Two live M4 terminal posts of a 115 V heater need an insulating carrier on the heater's earthed steel plate, which is 0.6 mm thick and lies over windings at up to 450 °C. From the carrier's middle, the posts stand 13 mm to each side with their hexagon heads, 7 mm across flats and 2.8 mm high, toward the heater and ending 1.2 mm below the plate's outer face, where thin leads are welded to them; the plate has a 42 × 15 mm opening round them and 3.2 mm rivet holes 28 mm to each side. Nuts on 9 mm washers are tightened to 1.2 N m, which must not turn the posts, the rivets have 7 mm washers, and 4,800 carriers are used each year.

Steatite insulates at this heat and can be dry-pressed to shape, which suits 4,800 a year. All holes and pockets run in the pressing direction, so the part leaves its die without side tools and is then fired.

The body is 68 × 19 × 5 mm. Below it a foot of 41 × 14 mm, as thick as the plate, fills the plate's opening and puts at least 3.3 mm of ceramic round each live head. On top, 7 mm of surface lies between a post's washer and a rivet's.

Each head sits in a hexagonal pocket, 7.2 mm across flats and 2.2 mm deep. It holds the post while its nut is tightened, so the welded lead isn't twisted. The two rivets take the 1.2 N m as 21 N each (1.2 / 0.056).

Firing shrinks every piece a little differently. One rivet hole is therefore a slot with 0.5 mm each way, just under 1% of the 56 mm pitch. The body's edges are chamfered 0.5 mm.

The part in CadQuery (millimetres):

```python
"""Heater bridge. Carries the two posts in pockets that keep their heads from turning. Two rivets hold it on the clamp plate, one in a slot for the firing's scatter.

The origin is the heater's middle, on the plate's outer face; the carrier's middle is at y = -137, and +z points away from the heater.
"""

import math
import cadquery as cq

SIDES = (-1, 1)
CLEAR = {3: 3.4, 4: 4.5, 5: 5.5, 6: 6.6}  # clearance holes
M4 = dict(flats=7, head=2.8, nut=3.2, thin_nut=2, washer=0.8, ring=0.8)  # across flats, then heights; ring: a crimped terminal
MICA_T, FORMER_T = 0.5, 0.8
CLAMP_PLATE_T = 0.6
RIBBON_T = 0.1
WINDING_T = FORMER_T + 2 * RIBBON_T
HEATER_T, FORMER_Z = WINDING_T + 2 * MICA_T, MICA_T + RIBBON_T
PLATE_TOP = HEATER_T + CLAMP_PLATE_T
POST_X = 13
POST_Y = -137
BRIDGE_RIVET_X = 28
POSTS, BRIDGE_RIVETS = ([(s * x, POST_Y) for s in SIDES] for x in (POST_X, BRIDGE_RIVET_X))
BRIDGE_L, BRIDGE_W, BRIDGE_H, BRIDGE_FOOT, BRIDGE_PLAY = 68, 19, 5, (41, 14, 4), 0.5  # the foot's length, width and radius
POST_Z = FORMER_Z + FORMER_T + M4["head"]
RIVET_HOLE = 3.2


def rounded(width, height, radius, bottom, top):
    return (
        cq.Workplane("XY", origin=(0, POST_Y, bottom))
        .rect(width, height)
        .extrude(top - bottom)
        .edges("|Z")
        .fillet(radius)
    )


def hexagon(across_flats):
    """The corners, the first on +x."""
    radius = across_flats / math.sqrt(3)
    return [(radius * math.cos(math.radians(a)), radius * math.sin(math.radians(a))) for a in range(0, 360, 60)]


bridge = rounded(BRIDGE_L, BRIDGE_W, 3, 0, BRIDGE_H).faces("|Z").edges().chamfer(0.5)
foot_length, foot_width, foot_radius = BRIDGE_FOOT
bridge = bridge.union(rounded(foot_length, foot_width, foot_radius, -CLAMP_PLATE_T, 0))

for x, y in POSTS:
    pocket = (
        cq.Workplane("XY", origin=(x, y, -CLAMP_PLATE_T))
        .polyline(hexagon(M4["flats"] + 0.2))
        .close()
        .extrude(POST_Z - PLATE_TOP + CLAMP_PLATE_T)
    )
    bridge = bridge.cut(pocket)

result = (
    bridge.copyWorkplane(cq.Workplane("XY"))
    .pushPoints(POSTS)
    .circle(CLEAR[4] / 2)
    .cutBlind(BRIDGE_H)
    .copyWorkplane(cq.Workplane("XY"))
    .pushPoints(BRIDGE_RIVETS[:1])
    .circle(RIVET_HOLE / 2)
    .cutBlind(BRIDGE_H)
    .copyWorkplane(cq.Workplane("XY"))
    .pushPoints(BRIDGE_RIVETS[1:])
    .slot2D(2 * BRIDGE_PLAY + RIVET_HOLE, RIVET_HOLE)
    .cutBlind(BRIDGE_H)
)
```
